- The level plate in a motor mount that hangs under a drone's wing. It ties the mount together and carries the speed controller. Two an aircraft, 4,000 a year.
- Datum: x forward from the wing's leading edge, y from the mount's middle.
- Mount sides: inner faces at y = ±22, 3 mm thick, each with a level slot 16.3 x 3.3 mm centred at x = -74.
- Motor plate: rear face at x = 9, 3 mm thick, with a level slot 22.3 x 3.3 mm centred at y = 0, at this plate's height.
- Motor: 14 N of thrust, 20 mm below this plate, and 0.29 N m of torque.
- Wing: lies on top. Its under skin is cut away round the mount, back to x = -95.3.
- Speed controller: 38 x 22 x 8 mm, 22 g, glued underneath at x = -45 to -7, in the propeller's air. It must pass through this plate with its leads on.

The mount is a box open at the bottom, and this plate keeps it square while the motor pulls and twists. It is 3 mm birch plywood, cut by laser, to suit the slots of its three neighbours.

The body of the plate is 44 mm wide, a close fit between the sides, and runs from x = -95 to the motor plate at 9. It also covers the gap in the wing's under skin, all but the opening for the leads.

A 16 mm long tab on each side and a 22 mm wide one at the front lock into the slots. They end flush with the outer faces. The front tab meets the motor plate above the thrust line and steadies it against tipping: 14 N × 20 mm is only 0.28 N m.

A rounded opening, 14 x 26 mm, lies at x = -60, behind the controller's place. The controller's 22 x 8 mm end passes through it, and afterwards the leads come down there from the wing.

The model, in FreeCAD:

```python
"""Mount deck."""

import FreeCAD as App
import Part
from FreeCAD import Vector

PLY = 3
MOUNT_WIDTH = 44
FIREWALL_X = 9
MOUNT_REAR = -95
MOUNT_TAB = (-82, -66)
MOUNT_NOSE_TAB = 22
MOUNT_LEAD_X = -60
MOUNT_LEAD_SLOT = (14, 26)

plates = []
for rear, front, width in ((MOUNT_REAR, FIREWALL_X, MOUNT_WIDTH), (*MOUNT_TAB, MOUNT_WIDTH + 2 * PLY), (0, FIREWALL_X + PLY, MOUNT_NOSE_TAB)):
    plates.append(Part.makeBox(front - rear, width, PLY, Vector(rear, -width / 2, 0)))
deck = plates[0].multiFuse(plates[1:]).removeSplitter()

length, width = MOUNT_LEAD_SLOT
slot = Part.makeBox(length, width, PLY, Vector(MOUNT_LEAD_X - length / 2, -width / 2, 0))
slot = slot.makeFillet(3, [e for e in slot.Edges if e.BoundBox.ZLength > PLY / 2])
deck = deck.cut(slot)

result = deck
Part.show(result)
```
